Inside a single-acting shear cylinder, oil pushes this moving part down onto the blade beam. Lengths run from the cylinder's floor, with the part fully home.

- Bore 120 mm, stroke 100 mm, 237 kN at worst.
- Oil enters through a 16 mm hole in the floor, 38 mm off the axis, which must stay open at home.
- Catalogue seals: a U-cup 120 x 105 x 12 and two split guide rings 120 x 115 x 9.7. They must stay beyond 18 mm.
- The gland's nose is at 166 mm and stops the part at full stroke. Its 80 mm guide ring lies at 184 to 199 mm, with a wiper beyond.
- The outer end is at 232 mm. It holds a thrust seat, 68.045 mm across and 30 mm long, as a light press fit, greased through an M8x1 nipple at 223 mm.
- Side load from the beam; dust on the exposed surface.

Piston and rod are one piece of C45, turned, then induction-hardened, ground and chromed, because dust and a wiper work on the rod. The 80 mm rod carries 237 kN at 48 N/mm² in its 79 mm relief.

A boss 50 mm across and 14 mm high meets the floor first and clears the oil hole by 5 mm. The 52 mm piston carries the U-cup between its two guide rings, the first groove starting at 19 mm. Its body is 119.4 mm, so the rings touch the bore and steel does not.

The seat's pocket is 68 mm across and 30 mm deep, and its floor takes the thrust. The wall round it is only 6 mm and swells slightly from the press fit. It begins at 202 mm, 3 mm beyond the gland's guide ring, so only the wiper runs there.

A 79 mm relief behind the piston gives the grinding wheel room to run out.

CAD program (CadQuery, mm):

```python
"""Ram."""

import cadquery as cq

EDGE = 1
BORE = 120
M8 = 8
NIPPLE_TAP = 8
BOSS_D, BOSS_L, PISTON_D, PISTON_L = 50, 14, 119.4, 52
ROD_D, RAM_L, ROD_LEAD, ROD_RELIEF_D, ROD_RELIEF_L = 80, 232, 3, 79, 3
ROD_GROUND = ROD_D - 0.1  # f7 once it is chromed
GUIDE_T, GUIDE_W, GUIDE_AT = 2.5, 9.7, (19, 52)  # ISO 10766 grooves
CUP_D, CUP_W, CUP_AT = 105, 13, 33
PISTON_END = BOSS_L + PISTON_L
SEAT_D = 68
SEAT_L = 30
FEED_Z = 21
NIPPLE_AT = RAM_L - SEAT_L + FEED_Z


def ring(inner, outer, z, length):
    """A plain ring or groove."""
    return cq.Workplane("XY", origin=(0, 0, z)).circle(outer / 2).circle(inner / 2).extrude(length)


rod, piston = ROD_GROUND / 2, PISTON_D / 2
ram = (
    cq.Workplane("XZ")
    .polyline([
        (0, 0), (BOSS_D / 2, 0), (BOSS_D / 2, BOSS_L), (piston - EDGE, BOSS_L), (piston, BOSS_L + EDGE),
        (piston, PISTON_END - EDGE), (piston - EDGE, PISTON_END), (rod, PISTON_END),
        (rod, RAM_L - ROD_LEAD), (rod - EDGE, RAM_L), (0, RAM_L),
    ])
    .close()
    .revolve(360, (0, 0, 0), (0, 1, 0))
)
ram = ram.cut(ring(ROD_RELIEF_D, BORE, PISTON_END, ROD_RELIEF_L))
for z in GUIDE_AT:
    ram = ram.cut(ring(BORE - 2 * GUIDE_T, BORE, z, GUIDE_W))
ram = ram.cut(ring(CUP_D, BORE, CUP_AT, CUP_W))
ram = ram.faces(">Z").workplane(origin=(0, 0, RAM_L)).hole(SEAT_D, SEAT_L)
nipple = cq.Workplane("XZ", origin=(0, -rod, NIPPLE_AT)).circle(M8 / 2).extrude(-NIPPLE_TAP)
ram = ram.cut(nipple)

result = ram
```
